Laboratory staff push 3/8 in (9.5 mm) bore hoses onto two nozzles on top of a recirculating chiller, and want to lead them off in any direction. This part is the nozzle, which turns in a fixed socket. Heights are from the socket's top face.

- Socket: a seat 12.7 mm across and 2.8 mm deep holds an O-ring of 2 mm cord. Below it the bore is 9.9 mm, narrowing to 9.7 mm at 14 mm depth.
- A screwed collar keeps the nozzle in. Its ceiling is 2.3 mm above the face, its top 5 mm above; its hole is 10.8 mm and its whole length 19 mm. Below the ceiling it is threaded M18 x 1.5, which leaves 16.4 mm across for the nozzle.
- The nozzle must turn by hand and stay where it is set.
- It must survive 100 N sideways at the hose end.
- At least 3 L/min of water must pass, from a pump that gives 0.2 bar at most.
- Coolant is water or water-glycol, down to -15 °C.

Yearly need: 2,000.

I turn the nozzle from acetal rod, drill it from both ends while it is straight, and bend it hot. A drill could not follow the finished bend, and this saves a mould.

The collar must go on before bending: it cannot pass the 15 mm flange, and its 19 mm length would jam on the bend. The hose ridges are 10.5 mm across, so its 10.8 mm hole slides over them.

The upper end leans 35°, so turning the nozzle aims the hose. The 9.5 mm stem squeezes the O-ring to 1.6 mm, 20%, whose friction holds the setting. The flange is 2 mm thick, leaving 0.3 mm under the collar's ceiling.

The tip is 41.8 mm above the flange. The shank, 10.5 mm outside and 6 mm bore, has a modulus of 101.5 mm³: 100 × 41.8/101.5 = 41 MPa, against about 65 MPa for acetal. At 3 L/min the bore runs at 50,000/28.3 = 1,770 mm/s, a velocity head of only about 0.016 bar.

CAD program (FreeCAD, mm):

```python
"""Nozzle. One piece, bent hot once its collar is on. The socket's top face is at z = 18 (PORT_TOP)."""

import math

import FreeCAD as App
import Part
from FreeCAD import Vector

NOZZLE_D, NOZZLE_BORE, SHANK_D = 9.5, 6, 10.5  # barb for 3/8 in hose
KNEE_Z = 43
KNEE_ANGLE = 35
KNEE_R = 16
SPOUT_L = 23
BARB_L = 17
PORT_TOP = 18
STEM_Z = 8
NOZZLE_FLANGE = (15, 2)
KNEE = App.Placement(Vector(0, 0, KNEE_Z), App.Rotation(Vector(0, 1, 0), KNEE_ANGLE))


def turned(profile):
    """A profile of (radius, height) revolved about the z axis."""
    points = [Vector(r, 0, z) for r, z in profile]
    face = Part.Face(Part.makePolygon(points + points[:1]))
    return face.revolve(Vector(0, 0, 0), Vector(0, 0, 1), 360)


def barb(tip, d, way=1):
    """Profile of two hose ridges, from the tip onward."""
    return [(d / 2 + r, tip + way * z) for r, z in ((-0.4, 0), (0.5, 5), (0, 5.5), (0.5, 10), (0, 10.5))]


def piped(route, r, d, wall):
    """A tube along a route of two legs, with a bend of radius r between them."""
    start, knee, end = route
    a = (knee - start).normalize()
    b = (end - knee).normalize()
    axis = a.cross(b).normalize()
    angle = a.getAngle(b)
    trim = r * math.tan(angle / 2)
    bend_start = knee - a * trim
    bend_end = knee + b * trim
    centre = bend_start + axis.cross(a) * r

    circles = [Part.Wire(Part.makeCircle(radius, start, a)) for radius in (d / 2, d / 2 - wall)]
    section = Part.makeFace(circles, "Part::FaceMakerBullseye")
    bend_section = section.translated(bend_start - start)
    end_section = bend_section.rotated(centre, axis, math.degrees(angle))

    first = section.extrude(bend_start - start)
    bend = bend_section.revolve(centre, axis, math.degrees(angle))
    last = end_section.extrude(end - bend_end)
    return first.multiFuse([bend, last])


FLANGE_TOP = PORT_TOP + NOZZLE_FLANGE[1]
STEM = [
    (NOZZLE_D / 2 - 0.4, STEM_Z),
    (NOZZLE_D / 2, STEM_Z + 1.2),
    (NOZZLE_D / 2, PORT_TOP),
    (NOZZLE_FLANGE[0] / 2, PORT_TOP),
    (NOZZLE_FLANGE[0] / 2, FLANGE_TOP),
]
SPOUT = [(NOZZLE_D / 2, -BARB_L), *barb(0, NOZZLE_D, -1)[::-1]]


def bored(profile, d):
    return turned([(d / 2, profile[0][1]), *profile, (d / 2, profile[-1][1])])


shank = [Vector(0, 0, FLANGE_TOP), KNEE.Base, KNEE.multVec(Vector(0, 0, SPOUT_L - BARB_L))]
spout_place = KNEE * App.Placement(Vector(0, 0, SPOUT_L), App.Rotation())

nozzle = bored(STEM, NOZZLE_BORE).multiFuse([
    piped(shank, KNEE_R, SHANK_D, (SHANK_D - NOZZLE_BORE) / 2),
    bored(SPOUT, NOZZLE_BORE).transformed(spout_place.toMatrix()),
])

result = nozzle
Part.show(result)
```
